- Holds two circuit boards behind a wound motor core, and guides 24 wire ends into one of them.
- Datum: the core's rear steel face and axis, angles from a tooth's centre, anticlockwise seen from the core's front. Slots lie at 7.5 degrees and every 15 from there.
- Seat: the coated yoke, 0.25 mm above the steel. Keep between 29.05 and 50.7 mm radius.
- Coated slot floors: 48.75 mm radius. Slot openings: 1.95 mm wide at 29.25 mm. Coil heads beside the slots rise to 2.4 mm.
- Wire ends, 0.45 mm thick: at 44.9 mm radius in the first slot and every 30 degrees, at 46.5 mm in the slots between. In the slots between, wire also crosses near the floor, 1.5 mm deep; the others are free there to 2.7 mm.
- Power board: underside at 3.2 mm, 1.2 mm thick, from 41 to 48.8 mm radius. Its rim has three round notches for pegs, 1.6 mm in diameter and centred at 49 mm radius, at 90, 195 and 315 degrees.
- Sensor board: underside at 5.3 mm, 1 mm thick, out to 40.5 mm. Two 1.6 mm peg holes at 38.5 mm radius, at 292.5 and 352.5 degrees. Three sensors hang to 1.9 mm at 30.6 mm radius, at 292.5, 322.5 and 352.5 degrees, right within 5 electrical degrees (14 pole pairs).
- Varnish bake at up to 180 °C.
- 5,000 a year.

Funnels, pegs and keys in one piece call for moulding, and PPS with 40% glass stands the bake. The mould parts at 1.8 mm, with 1 degree of draft on the walls.

A hoop from 48.1 to 49.9 mm radius sits on the yoke. Lugs reach inward from it, bear the power board at 3.2 mm and hold the 24 funnels, which narrow from 1.8 to 0.8 mm round each wire. Six feet centre the hoop on the slot floors.

Three keys, 1.8 mm wide at the parting, enter the slot openings under the sensors. Draft leaves about 0.11 mm of play a side, which at 29.25 mm radius and 14 pole pairs is 3 electrical degrees. Fins behind the sensors rise to 5.3 mm and bear their board.

Three pegs for the power board stand at uneven angles, so it fits one way only. Two more locate the sensor board. In its holes they leave 0.05 mm of play a side, at the sensors another 1.3 electrical degrees; with the keys, the carrier takes up 4.3 of the 5 allowed.

The model, in build123d:

```python
"""Board carrier. Z is 0 on the core's rear steel face and +Z runs into the core, so heights behind the core are negative Z. A hoop on the yoke. Its lugs hold the wire ends and bear the phase board; its three fins bear the Hall board and its latches."""

import math
from build123d import *

SLOT_D = 98  # over the slot bottoms
TEETH = 24
TOOTH_ANGLE = 360 / TEETH
COAT = 0.25
FILM = 0.02  # varnish, resin or solder between two pieces
START_AT = 44.9
FINISH_AT = 46.5
WINDING, FIRST_TOOTH = "AabBCcaABbcC" * 2, 1
DELTA = {"A": "U", "a": "V", "B": "V", "b": "W", "C": "W", "c": "U"}  # the phase that takes the wire's end before a tooth of that letter in WINDING; it doesn't affect the shape
HOOP_IN, HOOP_OUT, SEAT_LEVEL, PARTING_LEVEL, DRAFT = 48.1, 49.9, COAT + FILM, 1.8, 1
LUG_W, LUG_R, FUNNEL_MOUTH, FUNNEL_THROAT = 3.4, 0.8, 1.8, 0.8  # leads each wire end into its eye
FEET, FOOT_ANGLE, FOOT_W, FOOT_IN = 6, 37.5, 2.5, 47.1
FOOT_OUT = SLOT_D / 2 - COAT - 0.1  # the feet centre the carrier on the slot bottoms
FIN_W, KEY_IN, KEY_TIP, KEY_ROOT = 1.8, 29.25, 30.3, 32.2  # the keys clock it in slot openings of 1.95
KEY_DEPTH, LEAD_IN = 2, 0.3  # of keys and feet
PEG_D = 1.5
HALL_PEG_AT = 38.5
RING_PEG_AT, RING_PEG_ANGLES = (HOOP_IN + HOOP_OUT) / 2, (90, 195, 315)  # uneven, so that the phase board fits one way
RING_T = 1.2
RING_LEVEL = 3.2
BOARD_ANGLE = 322.5
BOARD_OUT = 40.5
BOARD_T = 1
BOARD_LEVEL = 5.3
HALL_AT, HALL_STEP = 30.6, 2 * TOOTH_ANGLE  # 60 electrical degrees; the middle latch is turned round
HALL_T = 1.6


def polar(radius, angle, z=0):
    return Vector(radius, 0, z).rotate(Axis.Z, angle)


WIRE_ENDS = [((START_AT, FINISH_AT)[n % 2], (FIRST_TOOTH + n - 0.5) * TOOTH_ANGLE, DELTA[letter]) for n, letter in enumerate(WINDING)]
FIN_ANGLES = [BOARD_ANGLE + k * HALL_STEP for k in (-1, 0, 1)]


def at_level(level):
    """A plane of the carrier, whose origin lies on the core's rear face."""
    return Plane.XY.offset(-level)


def prong(width, inner, outer, root):
    """Reaches from the carrier into a slot on +X, between two radii, with draft and a lead-in; at the carrier it runs out to root."""
    lean = (PARTING_LEVEL + KEY_DEPTH) * math.tan(math.radians(DRAFT))
    with BuildPart() as part:
        for level, end, less in ((PARTING_LEVEL, root, 0), (2 * LEAD_IN - KEY_DEPTH, outer, lean), (-KEY_DEPTH, outer, lean + LEAD_IN / 2)):
            with BuildSketch(at_level(level)), Locations(((inner + end) / 2, 0)):
                Rectangle(end - inner - 2 * less, width - 2 * less)
        loft(ruled=True)
    return part.part


def funnels():
    with BuildPart() as cones:
        with Locations(*[polar(radius, angle, -RING_LEVEL) for radius, angle, _ in WIRE_ENDS]):
            Cone(FUNNEL_THROAT / 2, FUNNEL_MOUTH / 2, RING_LEVEL - PARTING_LEVEL, align=(Align.CENTER, Align.CENTER, Align.MIN))
    return cones.part


forward, rearward = (0, 0, 1), (0, 0, -1)
foot, key, cones = prong(FOOT_W, FOOT_IN, FOOT_OUT, FOOT_OUT), prong(FIN_W, KEY_IN, KEY_TIP, KEY_ROOT), funnels()
fin_in = HALL_AT + HALL_T / 2 + 0.1
pegs = [*[(polar(RING_PEG_AT, angle), RING_LEVEL, RING_T) for angle in RING_PEG_ANGLES],
        *[(polar(HALL_PEG_AT, angle), BOARD_LEVEL, BOARD_T) for angle in FIN_ANGLES[::2]]]
with BuildPart() as carrier:
    # Hoop
    with BuildSketch(at_level(PARTING_LEVEL)) as hoop:
        Circle(HOOP_OUT)
        Circle(HOOP_IN, mode=Mode.SUBTRACT)
    extrude(amount=PARTING_LEVEL - SEAT_LEVEL, dir=forward, taper=DRAFT)
    # Lugs, and the fins' necks under the phase board, with their roots rounded
    with BuildSketch(at_level(PARTING_LEVEL)) as lugs:
        add(hoop.sketch_local)
        for radius, angle, _ in WIRE_ENDS:
            with Locations(Rot(Z=angle) * Pos(radius, 0)):
                Circle(LUG_W / 2)
                Rectangle(RING_PEG_AT - radius, LUG_W, align=(Align.MIN, Align.CENTER))
        with Locations(*[Rot(Z=angle) * Pos(fin_in, 0) for angle in FIN_ANGLES]):
            Rectangle(FINISH_AT - fin_in, FIN_W, align=(Align.MIN, Align.CENTER))
        roots = [v for v in lugs.vertices(Select.LAST) if Vector(v).length > BOARD_OUT]
        fillet(roots + [v for v in lugs.vertices() if abs(Vector(v).length - HOOP_IN) < 0.01], LUG_R)
    extrude(amount=RING_LEVEL - PARTING_LEVEL, dir=rearward, taper=DRAFT)
    # Fins
    with BuildSketch(at_level(PARTING_LEVEL)), Locations(*[Rot(Z=angle) * Pos(fin_in, 0) for angle in FIN_ANGLES]):
        Rectangle(BOARD_OUT - fin_in, FIN_W, align=(Align.MIN, Align.CENTER))
    extrude(amount=BOARD_LEVEL - PARTING_LEVEL, dir=rearward, taper=DRAFT)
    # Keys, feet and pegs
    with Locations(*[Rot(Z=angle) for angle in FIN_ANGLES]):
        add(key)
    with PolarLocations(0, FEET, FOOT_ANGLE):
        add(foot)
    for place, level, height in pegs:
        with BuildSketch(at_level(level)), Locations(place):
            Circle(PEG_D / 2)
        extrude(amount=height, dir=rearward)
        chamfer(carrier.edges(Select.LAST).sort_by(Axis.Z)[0], LEAD_IN)
    add(cones, mode=Mode.SUBTRACT)

result = carrier.part
```
